Four quadcopter arms meet at right angles under this plate, which closes the frame from above and carries 0.3 kg of the buyer's flight electronics. Measured from the centre along each arm, the arm has M2.5 threads at 34 mm on its line and at 63 mm, 15 mm to either side. Its flat seat ends at 67.7 mm, where a notch 5.4 mm wide continues to 71.2 mm. At full thrust each arm pushes inward with 139 N. Solder pads on a board below, 51 mm out and within 8 mm of each arm's line, must stay reachable with an iron through the arm's own opening. Electronics are held by a 20 mm strap or by ties, their leads pass down through the middle, and the builder needs to see which way is forward: midway between the two blue arms, the other two being black. Yearly need: 20,000.

Flat, stiff and full of openings, this is cheapest as routed board: 1.6 mm FR4, black, without a circuit. Each arm gets a seat 35.6 mm wide with a 5 mm tab that drops into the arm's notch with 0.2 mm of play a side, so the arm is aligned before its screws are tight. Between the arms the edge is hollowed to 48 mm from the centre to save weight.

A tapered window over each arm root lets the soldering iron through. It leaves two strips beside it, 5.6 mm wide at their narrowest. If they take all the thrust, 139/(2 × 5.6 × 1.6) is about 8 MPa, which is low for FR4. Two bowed slots 5.4 mm wide take the strap, four slits take ties, and a 15 by 28.5 mm window passes the leads. The arrow that shows the way forward is routed right through, so it cannot wear off. The plate's x runs forward, so the arrow has its tip at x = 6.6 mm, its notch at 0.8 mm and its barbs at -1.8 mm. Turned end for end, it would point backward, between the black arms.

CAD program (CadQuery, mm):

```python
"""Top plate."""

import math

import cadquery as cq

HEADING = -45  # of u, the plate's own x and the way forward, from the first arm
ARM_ANGLES = (0, 270, 90, 180)  # the blue pair, then the black pair
PLATE_T = 1.6
SCREW_HOLE = 2.9
TOP_SCREWS = ((34, 0), (63, 15), (63, -15))  # from the craft's centre: along the arm, across it
SEAT_R = 67.5
SEAT_HALF = 17.8
HOLLOW_R = 48
TAB_R = 71
TAB_W = 5
TAB_CORNER_R = 1
ROOT_WINDOW, ROOT_WINDOW_R = ((37.3, 3.6), (59, 15.4)), 2
STRAP_SLOT_W, STRAP_SLOT_HALF, STRAP_SLOT_AT, STRAP_SLOT_BOW = 5.4, 12.3, 41.8, 0.8
SLIT_W, SLIT_FROM, SLIT_TO, SHORT_SLIT_FROM = 3, 12.5, 35.7, 23
LEAD_WINDOW_U, LEAD_WINDOW = -14.2, (15, 28.5)
ARROW = ((6.6, 0), (-1.8, 6.4), (0.8, 0), (-1.8, -6.4))  # from its tip, which points forward, along x
ROUTER_R = 0.5
WINDOW_R = 3


def turned(point, angle):
    """A point of a plane, turned about the origin."""
    x, y = point
    c, s = math.cos(math.radians(angle)), math.sin(math.radians(angle))
    return x * c - y * s, x * s + y * c


def both_sides(half):
    """The corners of a shape that is symmetric about x, counter-clockwise, from those of one side in rising x."""
    return [(x, -y) for x, y in half] + [(x, y) for x, y in reversed(half)]


def round_the_arms(points):
    """Points given along and across one arm, at all four arms, in the plates' axes."""
    return [turned(p, angle - HEADING) for angle in ARM_ANGLES for p in points]


def rounded_prism(points, radius):
    """A cutter as thick as the plate, with rounded corners."""
    return cq.Workplane("XY").polyline(points).close().extrude(PLATE_T).edges("|Z").fillet(radius)


def strap_slot():
    """The cutter of the bowed strap slot on the +y side."""
    bow_r = (STRAP_SLOT_HALF**2 + STRAP_SLOT_BOW**2) / (2 * STRAP_SLOT_BOW)
    lean = math.asin(STRAP_SLOT_HALF / bow_r)
    r = STRAP_SLOT_W / 2
    dx, dy = r * math.sin(lean), r * math.cos(lean)
    x, y = STRAP_SLOT_HALF, STRAP_SLOT_AT + STRAP_SLOT_BOW
    return (
        cq.Workplane("XY")
        .moveTo(-x - dx, y - dy)
        .threePointArc((0, STRAP_SLOT_AT - r), (x + dx, y - dy))
        .threePointArc((x + dy, y + dx), (x - dx, y + dy))
        .threePointArc((0, STRAP_SLOT_AT + r), (-x + dx, y + dy))
        .threePointArc((-x - dy, y + dx), (-x - dx, y - dy))
        .close()
        .extrude(PLATE_T)
    )


# The routed outline
seat = [(SEAT_R, -SEAT_HALF), (SEAT_R, -TAB_W / 2), (TAB_R, -TAB_W / 2), (TAB_R, TAB_W / 2), (SEAT_R, TAB_W / 2), (SEAT_R, SEAT_HALF)]
outline = cq.Workplane("XY").moveTo(*turned(seat[0], 45))
for angle in range(45, 360, 90):
    for p in seat[1:]:
        outline = outline.lineTo(*turned(p, angle))
    outline = outline.threePointArc(turned((HOLLOW_R, 0), angle + 45), turned(seat[0], angle + 90))
plate = outline.close().extrude(PLATE_T).edges("|Z").fillet(TAB_CORNER_R)

# The openings
window = rounded_prism(both_sides(ROOT_WINDOW), ROOT_WINDOW_R)
for angle in range(45, 360, 90):
    plate = plate.cut(window.rotate((0, 0, 0), (0, 0, 1), angle))

for angle in (0, 180):
    plate = plate.cut(strap_slot().rotate((0, 0, 0), (0, 0, 1), angle))

for angle, start in ((0, SLIT_FROM), (90, SLIT_FROM), (180, SHORT_SLIT_FROM), (270, SLIT_FROM)):
    slit = (
        cq.Workplane("XY")
        .pushPoints([turned(((start + SLIT_TO) / 2, 0), angle)])
        .slot2D(SLIT_TO - start, SLIT_W, angle)
        .extrude(PLATE_T)
    )
    plate = plate.cut(slit)

lead_window = (
    cq.Workplane("XY")
    .center(LEAD_WINDOW_U, 0)
    .rect(*LEAD_WINDOW)
    .extrude(PLATE_T)
    .edges("|Z")
    .fillet(WINDOW_R)
)
plate = plate.cut(lead_window).cut(rounded_prism(ARROW, ROUTER_R))

screw_holes = cq.Workplane("XY").pushPoints(round_the_arms(TOP_SCREWS)).circle(SCREW_HOLE / 2).extrude(PLATE_T)
result = plate.cut(screw_holes)
```
